A line-crawling robot has an upright frame at each end and a cross plate between them, and it needs a light tie along each side to hold the three in place. Measured along the robot from its middle, the tie meets flat outer faces at -157.5, -22 and +157.5 mm, all in one plane, each with two M3 threads 16 mm above and below the tie's centre line. Plus is toward the rear, where the frame's outer face is at +168 mm. On the left side a bonding loop, a 2 mm cable from the rear frame, ends on the tie's outer face at +173 mm, 8 mm above the centre line. If a roller jams on ice, up to 600 N along the robot enters one end frame, and the tie may have to carry all of it. It works outdoors in wet ice at -30 °C, hangs from a drone with the rest of the robot, and is needed 240 times a year.

All the seats lie in one plane, so a flat plate does the job. I cut it by laser from 3 mm 6061, black anodised, with no bends and no tooling.

The plate is 48 mm tall, which leaves metal round screws 32 mm apart. Two rows of triangular windows leave 4 mm diagonals at 45 degrees and 5 mm rims. The rims alone have 2 × 5 × 3 = 30 mm² of section, so 600 N stresses them to 20 MPa. The 24 windows take about 50 g out of a 137 g plate.

The pattern is centred on the cross plate at -22 mm, and the two windows there are left out. That keeps about 5 mm of metal between each middle screw hole and the next window. Both ends stay solid where they meet the frames. Window corners have a 1.5 mm radius. The rear end runs on to +187 mm, 19 mm past the frame, which gives the bonding loop a place to end. A plain tail would give its terminal nothing to hold on to, so there is a 3.4 mm hole at +173 mm, 8 mm above the centre line, for an M3 screw and nut. The anodising insulates, so a serrated washer under the terminal bites through it to the metal.

CAD program (FreeCAD, mm):

```python
"""Side truss."""

import FreeCAD as App
import Part
from FreeCAD import Vector

CLEAR = {3: 3.4, 4: 4.5, 5: 5.5}
HALF_L = 165
PLATE_T = 3
TUBE = 15
POST_Y = HALF_L - TUBE / 2
TRUSS_H, TRUSS_TALL, TRUSS_TAIL, TRUSS_PITCH, TRUSS_BAR = -120, 48, 22, 42, 4
TRUSS_SCREW_H = (TRUSS_H - 16, TRUSS_H + 16)
GUIDE_Y = -22
BOND_AT = (HALF_L + 8, 8)  # the bonding loop's terminal, on a serrated washer that bites through the anodising


def round_uprights(shape, radius):
    """Fillet the upright edges of a plate."""
    return shape.makeFillet(radius, [e for e in shape.Edges if e.BoundBox.ZLength > PLATE_T / 2])


def light(corners, inset, radius):
    """A window between the bars of a lattice, from the bars' centre lines."""
    a, b, c = [Vector(x, y, 0) for x, y in corners]
    sides = (b - c).Length, (c - a).Length, (a - b).Length
    # moving every side in by the inset shrinks the triangle about its incentre
    centre = (a * sides[0] + b * sides[1] + c * sides[2]) * (1 / sum(sides))
    inradius = (b - a).cross(c - a).Length / sum(sides)
    points = [centre + (p - centre) * (1 - inset / inradius) for p in (a, b, c)]
    window = Part.Face(Part.makePolygon(points + points[:1])).extrude(Vector(0, 0, PLATE_T))
    return round_uprights(window, radius)


def rounds(centres, d):
    """Round holes through the plate."""
    return [Part.makeCylinder(d / 2, PLATE_T, Vector(x, y, 0)) for x, y in centres]


rise, half = TRUSS_TALL / 2 - 3, TRUSS_PITCH / 2
plate = Part.makeBox(2 * HALF_L + TRUSS_TAIL, TRUSS_TALL, PLATE_T, Vector(-HALF_L, -TRUSS_TALL / 2, 0))
plate = round_uprights(plate, 3)

cuts = []
for step in range(-5, 8):
    y = GUIDE_Y + step * half
    base, apex = (rise, 0) if step % 2 else (0, rise)
    for row in (-1, 1) if step else ():
        cuts.append(light([(y - half, row * base), (y + half, row * base), (y, row * apex)], TRUSS_BAR / 2, 1.5))
cuts += rounds([(y, h - TRUSS_H) for y in (-POST_Y, GUIDE_Y, POST_Y) for h in TRUSS_SCREW_H] + [BOND_AT], CLEAR[3])

result = plate.cut(cuts)
Part.show(result)
```
